A hook at each end of a lifting bar holds a harness loop. This gate keeps an unloaded loop from slipping out, and opens inwards under a thumb. 1,000 a year, two to a bar.

- The pivot is a 3 mm rivet through the hook's 12 mm rod, close to its tip.
- When shut, the gate rests against the edge of the bar's end cap, 47 mm from the pivot. The cap is 30 mm wide. The rod leaves the pivot at about 39° to that line, on the inner side.
- A torsion spring sits on the rivet beside the rod and needs 6.5 mm of its length. One leg pushes the gate shut from inside.
- The gate must swing at least 18°, to let the 3 mm thick loop in.
- A loop may press on it from inside with 100 N.
- It is handled daily and wiped with disinfectant.

A flat strip, 21 mm wide and 1 mm thick, would bend under the loop: 100 N in the middle of 47 mm gives 1.2 N m and about 340 MPa, beyond what 304 bears. Folded into a channel 7 mm deep, the same sheet sees about 50 MPa, and about 110 where it narrows to two ears. So the gate is laser-cut from 1 mm stainless and formed over a mandrel; it needs no coating that handling would wear off.

The channel is 19 mm wide inside, for the 12 mm rod with the spring next to it. It is 54 mm long, so it overlaps the cap's edge by nearly 7 mm.

The back stops 18 mm short of the pivot. Only two ears go on from there, one on each side of the rod, with 3.2 mm holes for the rivet. A back that ran right up would lie inside the rod. With this cut the gate swings nearly 22° before it meets the hook. The spring's leg bears on the inside of the back, between the flanges.

The model, in build123d:

```python
"""Latch. Hangs from the hook's tip, and its spring shuts it against the bar's cap; the pivot is the y axis."""

import math
from build123d import *

LATCH_L = 54
LATCH_T = 1
LATCH_BACK = 2.5
LATCH_THROAT = 18
LATCH_GAP = 19
LATCH_EAR = 4.6
LATCH_DEPTH = 7


def sin(degrees):
    return math.sin(math.radians(degrees))


def cos(degrees):
    return math.cos(math.radians(degrees))


def course(steps, start=(0, 0), heading=0, out=0):
    """A line of straights (a length) and bends (radius, angle to the left), moved to its right by out."""
    way = Vector(cos(heading), sin(heading))
    at, edges = Vector(start) + way.cross(Vector(0, 0, 1)) * out, []
    for step in steps:
        if isinstance(step, tuple):
            radius, angle = step
            centre = Axis(at + Vector(0, 0, 1).cross(way) * (math.copysign(radius, angle) + out), (0, 0, 1))
            spoke = at - centre.position
            edges.append(Edge.make_three_point_arc(*(centre.position + spoke.rotate(Axis.Z, angle * f) for f in (0, 0.5, 1))))
            way = way.rotate(Axis.Z, angle)
        else:
            edges.append(Edge.make_line(at, at + way * step))
        at = edges[-1] @ 1
    return edges


def band(steps, thick, start=(0, 0), heading=0, out=0):
    """The section of a sheet or webbing whose middle follows a course."""
    left, right = (course(steps, start, heading, out + side * thick / 2) for side in (-1, 1))
    face = Face(Wire([*left, Edge.make_line(left[-1] @ 1, right[-1] @ 1), *right, Edge.make_line(right[0] @ 0, left[0] @ 0)]))
    return face if face.normal_at().Z > 0 else -face


bend, cheek, flange = 1.5 * LATCH_T, LATCH_GAP / 2 + LATCH_T / 2, LATCH_DEPTH - 2 * LATCH_T
with BuildPart() as part:
    steps = [flange, (bend, 90), LATCH_GAP - 2 * LATCH_T, (bend, 90), flange]
    extrude(Pos(0, 0, -LATCH_L) * band(steps, LATCH_T, (LATCH_DEPTH - LATCH_BACK, cheek), 180), LATCH_L - LATCH_THROAT)
    with BuildSketch(Plane.XZ.offset(cheek), Plane.XZ.offset(-cheek)):
        Polygon((2 - LATCH_BACK, -LATCH_THROAT), (LATCH_DEPTH - LATCH_BACK, -LATCH_THROAT), (LATCH_EAR, 0), (-LATCH_EAR, 0), (2 - LATCH_BACK, 3 - LATCH_THROAT), align=None)
        Circle(LATCH_EAR)
        Circle(3.2 / 2, mode=Mode.SUBTRACT)
    extrude(amount=LATCH_T / 2, both=True)

result = part.part
```
